This is the last length of the cloth back of a training glove's finger, lying over the fingernail. Datum: top of the cloth, on the finger's centreline at the last fastener; X points to the fingertip.

- At X = 0 it continues the finger's back, which is 25 mm wide.
- A fastener passes through the cloth at X = 0: two prongs and a block, 2.6 mm along X and 8 mm across, with catches 9 mm across that must button through.
- The fastener clamps the cloth to 1.2 mm and pushes it toward the fingertip with up to 19 N. Its hard plate lies under the cloth, against the finger: 10 mm along X, 16 mm across and 1 mm thick, centred on X = 0.
- A rigid cap rests on top, its toe reaching X = 10, 7.5 mm wide there. The push tips the cap over this toe, which lifts the fastener with up to 24 N.
- A fingertip pocket is overlocked to the free edge in one run, with a 2.5 mm seam.
- Worn against skin; it must stretch and bend.
- 120,000 a year.

The cloth must cushion the nail ahead of the fastener's plate, which ends at X = 5, stretch with the finger and carry a local push. Jersey-faced neoprene, 1.5 mm thick, does this, and the clamp squeezes it by a fifth to 1.2 mm. It is cut on a steel-rule die, so outline and slot come in one stroke; the edge is cut 4.5 mm wider, and the overlock machine trims it.

The panel ends at X = 11, so the cap's toe at 10 always stands on cloth. The slot is 3 x 8.4 mm, centred on X = 0, so half of it falls in this length. It clears the prongs, yet the 9 mm catches have to stretch it, and it closes behind them like a buttonhole. Ahead of the slot 9.5 mm of cloth remains to take the push of 19 N.

Both front corners have a 10 mm radius. That leaves only 5 mm of straight front edge, so the overlock seam runs round the tip without stopping at a corner.

CAD program (CadQuery, mm):

```python
"""Finger tip panel."""

import cadquery as cq

BACK_T = 1.5
FINGER_W = 25
TIP_L = 11
TIP_R = 10
FINGER_EDGES = [(-12, 12), (-FINGER_W / 2, FINGER_W / 2)]  # right and left edge of the finger's back: at the seam where it starts, then from the next fastener to the tip
CLOTH_SLOT = (3, 8.4)  # for the prongs


def tip_panel(right, left):
    slot = cq.Workplane("XY").rect(*CLOTH_SLOT).extrude(-BACK_T)
    return (
        cq.Workplane("XY")
        .polyline([(0, right), (TIP_L, right), (TIP_L, left), (0, left)])
        .close()
        .extrude(-BACK_T)
        .edges("|Z and >X")
        .fillet(TIP_R)
        .cut(slot)
    )


result = tip_panel(*FINGER_EDGES[-1])
```
